The open bath of a benchtop ultrasonic cleaner, 3,000 a year.

- Holds at least 5.5 litres to the brim; 5 litres in use, at up to 80 °C, with detergent.
- Datum: top of the rim, centre of the plan.
- Hangs by its rim on a rubber seal over a housing of 312 x 162 mm. The seal's brim is 1.5 mm thick and 323.8 x 173.8 mm at its foot, its edge leaning in 30°; the tank must centre on it.
- Drips must fall clear of the housing, which has hoods standing out 3.5 mm.
- Handle backs stand 150.5 mm either side of centre, from 60 mm below the datum downward.
- The floor's underside, at most 160 mm down, takes three vibrating heads of 48 mm diameter at a pitch of 85 mm, and two heater strips of 220 x 25 mm, 41 mm either side of the centre line.

A bath that is shaken for life should have no seam, and one above mains parts no hole. So it is drawn in one piece from 1 mm stainless 304, annealed and redrawn, then struck again at the rim.

The mouth is 300 x 150 mm and the depth 150 mm. Corners of 32 mm and a floor radius of 20 mm let the metal flow and still leave 6.3 litres. The walls close by 1.5° toward the floor. This frees the punch, and it also clears the handle backs by about 1 mm; upright walls would strike them.

The flat floor is about 253 x 103 mm. It takes the three heads fully. The heaters' outer edges run 2 mm on to the curve, where it has risen less than 0.1 mm.

The rim turns down 5.5 mm at 30° to suit the seal, and ends at 330 x 180 mm, so drips fall 9 mm outside the housing.

The model, in OpenSCAD:

```openscad
// Tank.

$fn = 96;

HEIGHT = 310;
TANK_L = 300;
TANK_W = 150;
TANK_DEPTH = 150;
TANK_T = 1;
TANK_R = 32;
FLOOR_R = 20;
MOUTH_R = 4;
TANK_DRAFT = 1.5;
RIM_L = 330;
RIM_W = 180;
RIM_R = 9;
RIM_DROP = 5.5;
RIM_FLARE = 30;
RIM_EDGE_R = 3;
CASE_L = 312;
CASE_W = 162;
eps = 0.01;

// Points of an arc about c, from angle a0 to a1.
function arc(c, r, a0, a1) =
    let (n = ceil(abs(a1 - a0) / 360 * $fn))
    [for (i = [0 : n]) let (a = a0 + (a1 - a0) * i / n) c + r * [cos(a), sin(a)]];

// Outline of a rounded rectangle, grown by d, at height z.
function ring(l, w, r, d, z) =
    let (n = $fn / 4, corners = [[1, 1], [-1, 1], [-1, -1], [1, -1]])
    [for (q = [0 : 3], i = [0 : n])
        let (a = 90 * (q + i / n))
        [corners[q][0] * (l / 2 - r) + (r + d) * cos(a),
         corners[q][1] * (w / 2 - r) + (r + d) * sin(a),
         z]];

// Rounded rectangle whose wall follows side: [growth, z] points, bottom to top.
module rounded_body(l, w, r, side) {
    n = $fn + 4;
    m = len(side);
    polyhedron(
        points = [for (s = side) each ring(l, w, r, s[0], s[1])],
        faces = concat(
            [[for (j = [0 : n - 1]) j]],
            [for (k = [0 : m - 2], j = [0 : n - 1])
                let (j2 = (j + 1) % n)
                [k * n + j, (k + 1) * n + j, (k + 1) * n + j2]],
            [for (k = [0 : m - 2], j = [0 : n - 1])
                let (j2 = (j + 1) % n)
                [k * n + j, (k + 1) * n + j2, k * n + j2]],
            [[for (j = [n - 1 : -1 : 0]) (m - 1) * n + j]]
        ),
        convexity = 4
    );
}

// The flared rim on its skirt, with a rounded top edge.
module rim(t) {
    inset = t / cos(RIM_FLARE);
    r = RIM_EDGE_R - t;
    z = -t - r;
    d = -(z + RIM_DROP) * tan(RIM_FLARE) - r / cos(RIM_FLARE);
    rounded_body(RIM_L - 2 * inset, RIM_W - 2 * inset, RIM_R - inset, concat(
        [[0, -RIM_DROP - TANK_DEPTH - 20 - t], [0, -RIM_DROP]],
        arc([d, z], r, RIM_FLARE, 90)
    ));
}

// The drafted hollow, with a rounded floor and mouth.
module hollow(t) {
    floor_r = FLOOR_R + t;
    floor_z = -TANK_DEPTH - t + floor_r;
    floor_d = floor_z * tan(TANK_DRAFT) - floor_r / cos(TANK_DRAFT);
    mouth_r = MOUTH_R - t;
    mouth_z = -t - mouth_r;
    mouth_d = mouth_z * tan(TANK_DRAFT) + mouth_r / cos(TANK_DRAFT);
    rounded_body(TANK_L + 2 * t, TANK_W + 2 * t, TANK_R + t, concat(
        arc([floor_d, floor_z], floor_r, -90, -TANK_DRAFT),
        arc([mouth_d, mouth_z], mouth_r, 180 - TANK_DRAFT, 90),
        [[mouth_d, -t + eps]]
    ));
}

// All that lies t or more under the tank's wet face; the rim's top is z = 0.
module under_tank(t) {
    difference() {
        rim(t);
        hollow(t);
    }
}

difference() {
    under_tank(0);
    under_tank(TANK_T);
    // trimmed at the foot of the skirt
    translate([0, 0, -RIM_DROP - HEIGHT])
        linear_extrude(HEIGHT)
            difference() {
                square([RIM_L + 10, RIM_W + 10], center = true);
                square([CASE_L, CASE_W], center = true);
            }
}
```
